Seventy-two of these a year carry the idler wheels of a fast-wire foam cutter. The wheel's hub turns on two 6205 bearings side by side, bore 25, with inner rings 33.6 over the shoulder. Distances are from the flat steel face it mounts on, which has an M10 thread: the inner rings lie between 5.5 and 35.5, and the wire runs at 25. The wire pulls with 250 N both ways round a quarter turn, 354 N in all, at 2,860 rpm. The axle stands still. A 30 mm washer with a 10.5 hole closes the outer end, and the inner rings must be gripped tight.

The wire tips the axle with 354 × 25 = 8.9 N m. One M10 screw through the middle holds that easily: over the foot's 16 mm radius it takes 550 N of clamping. Keeping the foot from sliding takes more, 354 / 0.15 = 2.4 kN, and an M10 screw of grade 8.8 gives some 25 kN. So the axle is a turned C45 sleeve with a 10.5 bore, and the same screw clamps washer, bearings and axle to the face.

The foot is a collar of 32, 5.5 long. It sets the bearings' distance and bears on the inner rings only, being smaller than their 33.6 shoulder. The 25 mm seat is 29.7 long against 30 of bearings, so the washer meets the rings before the axle's end. Fully tightened, the 2.5 mm washer dishes until it rests there too, but by then it grips the rings with about 2 kN or more. Seat and shoulder are turned in one chucking to keep them square. A 1 mm chamfer leads the bearings on.

The part in OpenSCAD (millimetres):

```openscad
// Axle.

$fn = 96;
eps = 0.01;

PROFILE = 50;
HALF = PROFILE / 2;
PLATE = 10;
B6205_BORE = 25;
B6205_WIDTH = 15;
COLLAR_D = 32;  // bears on a 6205's inner ring only
REAR_PLATE_V = -10;  // names in _V are depths in the machine; AXLE_V is the face that the axle mounts on
UPRIGHT_V = REAR_PLATE_V - PLATE / 2 - HALF;
FRONT_PLATE_V = UPRIGHT_V - HALF - PLATE / 2;
AXLE_V = FRONT_PLATE_V - PLATE / 2;
WIRE_V = -100;
WHEEL_WIDTH = 12;
HUB_FLANGE = [108, 16];
HUB_SHOULDER = 2.5;
HUB_V = WIRE_V + WHEEL_WIDTH / 2 + HUB_FLANGE[1];
AXLE_COLLAR = AXLE_V - HUB_V + HUB_SHOULDER;
AXLE_SEAT = 2 * B6205_WIDTH - 0.3;
AXLE_WASHER = [30, 10.5, 2.5];  // ISO 7093
CHAMFER = 1;

// A cylinder along z.
module rod(d, z0, z1) {
    translate([0, 0, z0])
        cylinder(d = d, h = z1 - z0);
}

module axle() {
    top = AXLE_COLLAR + AXLE_SEAT;
    difference() {
        union() {
            rod(COLLAR_D, 0, AXLE_COLLAR);
            // bearing seat, chamfered at its free end
            hull() {
                rod(B6205_BORE, 0, top - CHAMFER);
                rod(B6205_BORE - 2 * CHAMFER, 0, top);
            }
        }
        rod(AXLE_WASHER[1], -eps, top + eps);
    }
}

axle();
```
